Six hydraulic hoses change from fixed runs to moving loops on the side of a slewing column. They need a firm place to end.

- The column's side is a flat upright plate. The datum is the axis of its lower pin, with x to the right and z up, in mm.
- At z = 57, where the part sits, the plate is flat from about x = -50 to 345.
- Pin heads of 40 radius stand on the same face at (0, 0) and (285, 170). Each has a grease nipple that projects 17 and must stay within reach of a grease gun.
- The hoses end in bulkhead unions M22 x 1.5 with nuts 27 across flats, side by side and upright.
- Each hose may pull 300 N upward.
- Outdoors, in spray. 30 a year.

A flat plate welded edge-on to the column holds all six unions in one row. Their pitch is 52 mm. A 27 mm nut is 31 mm across its corners, which leaves 21 mm between neighbours for a spanner. With 28 mm beyond the outer holes the plate is 316 mm long, within the flat part of the column's side.

The holes stand 64 mm out from the column. Hoses of 22 mm over their ferrules then pass 36 mm in front of the pins' nipples, so the grease gun needs a short or angled coupler.

Six hoses pulling 300 N at 64 mm bend the welded edge with 115 N m. At 8 mm thick that is 34 MPa in S355. The holes are 22.5 mm, a loose fit for the M22 thread, and are laser cut together with the outline.

The model, in CadQuery:

```python
"""Union shelf. x and y count from the machine's origin: the lower pin's axis is at x = -375, and the column's face at y = 1014.
z = 0 is the shelf's underside, 57 above that axis."""

import cadquery as cq

PLATE = 12  # lugs, cheeks and pads

SLEW = (-235, 1090)
SHELF_T = 8
UNION_Y = 950
UNIONS_X = [-360 + 52 * k for k in range(6)]
JIB_W = 128

x0, x1 = UNIONS_X[0] - 28, UNIONS_X[-1] + 28
y0, y1 = UNION_Y - 28, SLEW[1] - JIB_W / 2 - PLATE

result = (
    cq.Workplane("XY", origin=(x0, y0, 0))
    .box(x1 - x0, y1 - y0, SHELF_T, centered=False)
    .edges("|Z")
    .fillet(3)
    .faces(">Z")
    .workplane(origin=(0, 0, 0))
    .pushPoints([(x, UNION_Y) for x in UNIONS_X])
    .hole(22.5)
)
```
